Two satellite receivers stand on short masts at the tail of a drone. Each mast needs a foot that holds it upright on a round plastic socket of the hull, without marking it. Dealers must be able to turn it upright and fix it again.

Datum: the socket's axis, z up.
- The socket is 62 mm across here and thinner toward its free end, from which your piece slides on.
- A rubber strip, 8 mm wide and 1 mm thick, lies between; squeeze it by about 0.2 mm.
- The mast's stem is a tube, glued in with its lower end at z = 34. It is 26 mm outside there and widens to 26.25 mm at z = 41.
- A 2.5 mm lead comes down the stem and enters the socket through an 8 mm hole on top, with a grommet through both pieces.

Mast and receiver weigh under 0.1 kg but shake with the rotors. Outdoor use. Quantity: 600 a year.

A ring that grips, with a cup on top, would waste most of a milled block, so it is investment cast in A356 and only its holes are drilled.

The band is 8 mm wide, like the rubber, with a 63.6 mm bore that leaves the strip 0.8 mm. It is split at the bottom by 3 mm. One M3 screw pulls two 5 mm ears together, one tapped and one clear. Loosening it lets the mast be set upright.

The band's outside is 0.75 mm lower than its bore. It is 3.5 mm thick at the ears, where the screw bends it, and thins to 2 mm toward the top. Tighten the screw to 0.2 N m, with threadlocker, and tell the dealers so. It then pulls with about 330 N, 5.5 mm below the middle of the band, which makes about 120 MPa in the 8 x 3.5 mm section. The casting must be heat-treated to T6 for that (yield about 165 MPa). The 1 N m that is usual for M3 would make about 600 MPa and break the band.

The cup is 30 mm across and 7 mm deep. Its bore stays as cast, and a casting varies by about 0.2 mm either way. A 26.3 mm bore would clear the stem by only 0.05 mm across at the rim, and many cups wouldn't take it. So the bore is 26.6 mm: that still clears the stem by 0.15 mm at its smallest, and leaves 0.3 mm a side for glue at the floor and a 1.7 mm wall. An 8 mm hole in its floor takes the grommet, in line with the hull's.

The part in OpenSCAD (millimetres):

```openscad
// Mast clamp.

$fn = 192;
eps = 0.01;

M3_CLEAR = 3.4;
BOND = 0.3;  // glue line at the cup's floor; the cup stays as cast, and the stem widens toward its rim
SOCKET_D = 62;
LINER_T = 1;  // rubber under the band
LINER_SQUEEZE = 0.2;
CLAMP_BORE = SOCKET_D + 2 * (LINER_T - LINER_SQUEEZE);
BAND_T = 2.75;  // the band is thickest at its ears
BAND_SAG = 0.75;
BAND_W = 8;
FOOT_D = 30;
FOOT_FLOOR = 34;
FOOT_TOP = 41;
EAR_T = 5;
EAR_H = 9;
EAR_Z = -39;
SLIT = 3;
STEM_D = 26;
MAST_HOLE = 8;
drilled = true;

bore = CLAMP_BORE / 2;

module rounded_rectangle(size, r) {
    offset(r = r)
        square([size.x - 2 * r, size.y - 2 * r], center = true);
}

module band() {
    rotate([90, 0, 90])
        linear_extrude(BAND_W, center = true) {
            translate([0, -BAND_SAG])
                circle(bore + BAND_T);
            translate([0, EAR_Z + 1])
                rounded_rectangle([2 * EAR_T + SLIT, EAR_H + 2], 1);
        }
}

module foot() {
    translate([0, 0, FOOT_TOP - FOOT_D / 2])
        cylinder(h = FOOT_D / 2, r = FOOT_D / 2);
}

difference() {
    union() {
        band();
        foot();
    }

    translate([0, 0, FOOT_FLOOR])
        cylinder(h = FOOT_TOP - FOOT_FLOOR + eps, r = STEM_D / 2 + BOND);
    if (drilled)
        translate([0, 0, FOOT_TOP - FOOT_D / 2])
            cylinder(h = FOOT_D / 2 + eps, r = MAST_HOLE / 2);

    rotate([0, 90, 0])
        cylinder(h = 2 * FOOT_D, r = bore, center = true);

    translate([0, 0, EAR_Z]) {
        cube([2 * BAND_W, SLIT, 2 * EAR_H], center = true);
        if (drilled) {
            rotate([90, 0, 0])
                cylinder(h = 2 * EAR_T, r = 1.5);  // M3
            rotate([-90, 0, 0])
                cylinder(h = 2 * EAR_T, r = M3_CLEAR / 2);
        }
    }
}
```
